Inside a vacuum cleaner's handle, dirty air rising from the wand must turn rearward into the dust bin. From the crossing of the two axes, the wand's socket has a shoulder 45.5 mm below, with a tail above it that is 25 mm long and tapers from 27.3 to 26.8 mm; the bin's nozzle, 25 mm in bore and 29 outside, stops 27.5 mm to the rear and presses on 5 mm foam. Two handle shells close in from the sides, with ribs bored 30.9 and 31.4 mm at 4 and 23.5 mm below the crossing. The duct sees 18.5 kPa of suction, grit and a side push of 70 N from the wand, and the yearly number is 200,000.

Foam seals well at 30% squeeze, so 5 mm must shrink to 3.5, and the elbow's face lies 27.5 - 3.5 = 24 mm behind the upright axis. The face belongs to a 45 x 36 mm flange, much larger than the nozzle, which also gives the shells something to trap.

It is an ABS moulding with walls of about 2 mm, parted through both bores. Two cores draw out, one downward and one rearward. The rearward core also forms the gasket's face, so no parting line crosses the seal.

The upright bore tapers from 27.6 mm at the foot and follows the socket's tail with about 0.16 mm of gap all round, for glue. The outside tapers likewise to suit the ribs, which take the side push. The upright bore's closed top is rounded by 8 mm.

The part in CadQuery (millimetres):

```python
"""Elbow."""

import math

import cadquery as cq

WALL = 2
DRAFT = 0.6
TOP_SEAM = 655
RING_Z = 883
SOCKET_SEAT = 31
SPINE_FOOT = TOP_SEAM - RING_Z
INLET_Z, INLET_D, FLANGE_Y, FLANGE_W, FLANGE_H = -151.5, 25, 24, 45, 36


def turn(points, corner_radius):
    """A body of revolution about Z through four (r, z), with its upper outer corner rounded."""
    axis_foot, foot, corner, axis_top = (cq.Vector(*p) for p in points)
    down, inward = (foot - corner).normalized(), (axis_top - corner).normalized()
    setback = corner_radius / math.tan(down.getAngle(inward) / 2)
    arc_start, arc_end = corner + down * setback, corner + inward * setback
    return (
        cq.Workplane("XZ")
        .moveTo(axis_foot.x, axis_foot.y)
        .lineTo(foot.x, foot.y)
        .lineTo(arc_start.x, arc_start.y)
        .tangentArcPoint((arc_end.x, arc_end.y), relative=False)
        .lineTo(axis_top.x, axis_top.y)
        .close()
        .revolve(360, (0, 0, 0), (0, 1, 0))
    )


ELBOW_FOOT, ELBOW_TOP = SPINE_FOOT + SOCKET_SEAT - INLET_Z, INLET_D / 2 + 2


def elbow_bore():
    return turn([(0, ELBOW_FOOT), (13.82, ELBOW_FOOT), (13.15, ELBOW_TOP), (0, ELBOW_TOP)], 8)


flange = (
    cq.Workplane("YZ", origin=(0, FLANGE_Y - 0.7, 0))
    .rect(3.4, FLANGE_H)
    .extrude(FLANGE_W / 2, taper=DRAFT)
    .faces(">X")
    .edges("|Y")
    .fillet(4)
)
# flat for the gasket
flange = flange.cut(
    cq.Workplane("XZ", origin=(0, FLANGE_Y, 0)).rect(2 * FLANGE_W, 2 * FLANGE_H).extrude(-5)
)
flange = flange.mirror("YZ", union=True)

inlet = cq.Workplane("XZ").circle(INLET_D / 2 + 2).extrude(-(FLANGE_Y - 1))
inlet_bore = (
    cq.Workplane("XZ", origin=(0, FLANGE_Y, 0))
    .circle(INLET_D / 2)
    .extrude(FLANGE_Y, taper=DRAFT)
)

result = (
    turn(
        [
            (0, ELBOW_FOOT),
            (15.8, ELBOW_FOOT),
            (15.2, ELBOW_TOP + WALL),
            (0, ELBOW_TOP + WALL + 0.1),
        ],
        10,
    )
    .union(inlet)
    .union(flange)
    .cut(elbow_bore())
    .cut(inlet_bore)
)
```
